A flooded thruster motor turns on this shaft at 3,800 rpm in sea water. The propeller is screwed to the rotor bell, so no drive torque passes through the shaft, but it holds the rotor against 40 N of reverse thrust. Measured from the bell's outer face toward the nose, the bell's 4.98 mm bore is 4.85 mm deep, two plastic bushes lie at 5 to 12 mm and 31 to 38 mm, and a 4.98 mm collar occupies 38.15 to 44.15 mm, with an M3 set screw at 41.15 mm. A size 4 DIN 6799 ring, 0.7 mm thick, lies on the bell's outer face. The bushes are bored 5.06 mm and may close by 0.07 mm when pressed in, soaked and warm. Yearly need: 400.

One diameter cannot serve both seats. The bell needs 5.00 mm for a press fit in 4.98, but a bush that closes to 4.99 would seize on it. So the shaft is 5.00 mm for its first 7 mm only and 4.95 mm from there on. That keeps 0.04 mm of play in the tightest bush and lets the collar slide on.

It is 316 for sea water, 48 mm long, turned and then ground centreless to the two diameters, because hundredths decide the fit.

Two grooves hold it lengthwise. One, 4 mm at the root and 0.74 mm wide, takes the retaining ring outside the bell. The other, 4.4 mm at the root and 3.2 mm wide, takes the tip of the collar's set screw. Friction carries the reverse thrust, and if the screw slips, the groove's shoulder stops it. Both ends are chamfered for assembly.

The part in CadQuery (millimetres):

```python
"""Rotor shaft. z = 0 is its end outside the bell, 2.5 mm beyond the bell's outer face, and the nose lies toward -z.
BASE_Z, ROTOR_Z and COLLAR_Z count along the thruster's axis instead, where that face is at 31."""

import cadquery as cq

BASE_Z = (-6, 6.5)
ROTOR_Z = (8, 31)
SHAFT_D = 5
SHAFT_L = 48
SHAFT_OUT = 2.5
END_PLAY = 0.15
COLLAR_L = 6
JOURNAL_D, ROTOR_SEAT_L = 4.95, 7  # the shaft is full size in the rotor only, as the bush inside the stator swells inward when wet and warm
COLLAR_Z, SET_DEPTH, E_RING = BASE_Z[0] - 1 - END_PLAY, 0.3, (4, 0.7)  # groove for a DIN 6799 ring


def broken(r, top, bottom, edge=0.5):
    """A plain diameter with both edges chamfered; a negative edge for a bore."""
    return [(r - edge, top), (r, top - abs(edge)), (r, bottom + abs(edge)), (r - edge, bottom)]


SHAFT_GROOVES = [  # (root radius, middle, width) for the ring over the rotor and for the collar's set screw
    (E_RING[0] / 2, E_RING[1] / 2 - SHAFT_OUT, E_RING[1] + 0.04),
    (SHAFT_D / 2 - SET_DEPTH, COLLAR_Z - COLLAR_L / 2 - ROTOR_Z[1] - SHAFT_OUT, 3.2),
]

seat, journal = (broken(d / 2, 0, -SHAFT_L) for d in (SHAFT_D, JOURNAL_D))
outside = [*seat[:2], (SHAFT_D / 2, -ROTOR_SEAT_L), (JOURNAL_D / 2, -ROTOR_SEAT_L), *journal[2:]]
part = cq.Workplane("XZ").polyline([(0, 0), *outside, (0, -SHAFT_L)]).close().revolve(360, (0, 0), (0, 1))
for root, middle, width in SHAFT_GROOVES:
    ring = cq.Workplane("XY", origin=(0, 0, middle - width / 2)).circle(SHAFT_D).circle(root).extrude(width)
    part = part.cut(ring)

result = part
```
